Each side of a drone's body carries two antennas, and this part holds them. Datum: aircraft centre line, on top of the floor plate; y points outward.

- Floor and deck are 47 mm apart, and both end at y = 96.
- Two fixed round sleeves, 8 mm across, stand at x = ±9, y = 91, over the full height. The part slides in from above before the deck goes on.
- The floor has a hole at (0, 91) for a 2.9 x 9.5 mm thread-forming screw, through 2.5 mm of plate.
- Video antenna: 12 g, 170 mm long, on a 1/4-36 bulkhead socket with an 8 mm hexagon behind. Its seat is at y = 99.5, z = 39.5, and its axis leans 38 degrees outward from vertical. It is tightened from outside.
- Radio antenna: flat body 34 x 6.5 mm, centred at z = 23.5, 13 degrees off vertical, at least 5 mm beyond the plates. It is tied on.
- Both cables run into the bay.
- Propellers sweep to within 21.6 mm of the middle on either side.
- Make 100 a year.

Sloped seat, hollow and keys in one small piece: PA12, printed.

The pod is 20 mm wide, inside the propellers' limit, and its face stands at y = 105. At foot and head it has keys that widen behind the two sleeves, so it can't pull outward. Between the keys the back is open for the cables. One screw in a 2.3 mm pilot hole, 9 mm deep, stops it lifting.

The roof slopes square to the video antenna's axis and is 2.5 mm thick, with a 6.75 mm hole for the socket. Below it, the cable way is 8.4 mm wide. Its sides hold the 8 mm hexagon, so the antenna can be tightened from outside without a second spanner.

The other walls are 2 mm, but the cable way's sides thin to 1.1 mm at their inner edge, beside the sleeves. The face has a 3.5 mm hole for the radio antenna's lead and two pairs of slots for cable ties, all turned by 13 degrees.

CAD program (CadQuery, mm):

```python
"""Side pod. Keyed behind two wall sleeves at its foot and its head, and screwed to the floor; carries the SMA socket on its roof and the dipole on its face.
z = 0 is the ground under the drone's legs; the top of the floor plate, the brief's datum, is at z = 56.5."""

import math
import cadquery as cq

RING_T = 4
ROOT_SPOKE_W = 6.5
GUARD_T = 2
STANDOFF_L = 37
SPACER_L = 12
LEG_H = 38
PLATE_T = 2.5
BODY_Y = 96
SIDE_POST = (9, 91)
WALL_T = 2
SLEEVE_D = 8
PRINT_GAP = 0.2
POD_W, POD_Y = 20, 105
POD_SILL, POD_KEY, POD_PILOT, POD_PILOT_L = 12, 5.5, 2.3, 9  # its lower and upper key, and the hole for its screw
Z_LOWER = LEG_H + RING_T
Z_GUARD = Z_LOWER + STANDOFF_L
Z_MID = Z_GUARD + GUARD_T / 2
Z_UPPER = Z_GUARD + GUARD_T + STANDOFF_L
Z_FLOOR = Z_LOWER + SPACER_L
Z_BAY = Z_FLOOR + PLATE_T
Z_DECK = Z_UPPER - SPACER_L
Z_ROOF = Z_DECK - PLATE_T
BAY_H = Z_ROOF - Z_BAY
PRINT_H = BAY_H - 0.3  # the deck seats on the posts, never on a print
TIE_W = 2.5
SMA_Y, SMA_Z, SMA_RISE, SMA_D, SMA_AF, SMA_WALL = 99.5, 96, 52, 6.35, 8, 2.5  # SMA bulkhead, 1/4-36
DIPOLE_LEAN = 13
DIPOLE_TIES = (-7, 13)


def polar(r, angle, x=0, y=0):
    return x + r * math.cos(math.radians(angle)), y + r * math.sin(math.radians(angle))


SMA_SEAT = cq.Plane(origin=(0, SMA_Y, SMA_Z), xDir=(1, 0, 0), normal=(0, *polar(1, SMA_RISE)))
lean_x, lean_z = polar(1, -DIPOLE_LEAN)
DIPOLE_SEAT = cq.Plane(origin=(0, POD_Y, Z_MID), xDir=(lean_x, 0, lean_z), normal=(0, 1, 0))

key, back, neck = SIDE_POST[1] - SLEEVE_D / 2, BODY_Y - 0.5, SIDE_POST[1] + 2
room_back, room_front, sill = back + WALL_T, POD_Y - WALL_T, Z_BAY + POD_SILL
key_x = SIDE_POST[0] - 2


def roof(y, depth=0):
    return y, SMA_Z - (y - SMA_Y) / math.tan(math.radians(SMA_RISE)) - depth / math.sin(math.radians(SMA_RISE))


def profile(points, half_width):
    return cq.Workplane("YZ").polyline(points).close().extrude(half_width, both=True)


floor = cq.Workplane("XY", origin=(0, 0, Z_BAY))

pod = (
    floor.polyline([
        (-key_x, key), (key_x, key), (key_x, back), (POD_W / 2, back),
        (POD_W / 2, POD_Y), (-POD_W / 2, POD_Y), (-POD_W / 2, back), (-key_x, back),
    ])
    .close()
    .extrude(PRINT_H)
    .edges("|Z and >Y")
    .fillet(1.5)
)
sleeves = (
    floor.pushPoints([(side * SIDE_POST[0], SIDE_POST[1]) for side in (-1, 1)])
    .circle(SLEEVE_D / 2 + PRINT_GAP)
    .extrude(PRINT_H)
)
pod = pod.cut(sleeves)

pod = pod.cut(profile([roof(back), roof(POD_Y), (POD_Y, Z_ROOF), (back, Z_ROOF)], POD_W))
pod = pod.cut(profile([(key, sill), (neck, sill), (neck, Z_ROOF - POD_KEY), (key, Z_ROOF - POD_KEY)], POD_W))

# the hollow
pod = pod.cut(profile(
    [(room_back, Z_BAY), (room_front, Z_BAY), roof(room_front, SMA_WALL), roof(room_back, SMA_WALL)],
    POD_W / 2 - WALL_T,
))

# the way into the bay; its sides keep the socket's hexagon from turning
pod = pod.cut(profile(
    [(neck, sill), (room_back, sill), roof(room_back, SMA_WALL), roof(neck, SMA_WALL)],
    SMA_AF / 2 + PRINT_GAP,
))

pod = pod.cut(cq.Workplane(SMA_SEAT).circle(SMA_D / 2 + PRINT_GAP).extrude(-SMA_WALL))

pod = pod.cut(cq.Workplane(DIPOLE_SEAT).circle(1.75).extrude(-WALL_T))
pod = pod.cut(
    cq.Workplane(DIPOLE_SEAT)
    .pushPoints([(side * (ROOT_SPOKE_W + 1) / 2, v) for v in DIPOLE_TIES for side in (-1, 1)])
    .rect(1.4, TIE_W + 0.5)
    .extrude(-WALL_T)
)

pod = pod.cut(floor.center(0, SIDE_POST[1]).circle(POD_PILOT / 2).extrude(POD_PILOT_L))

result = pod
```
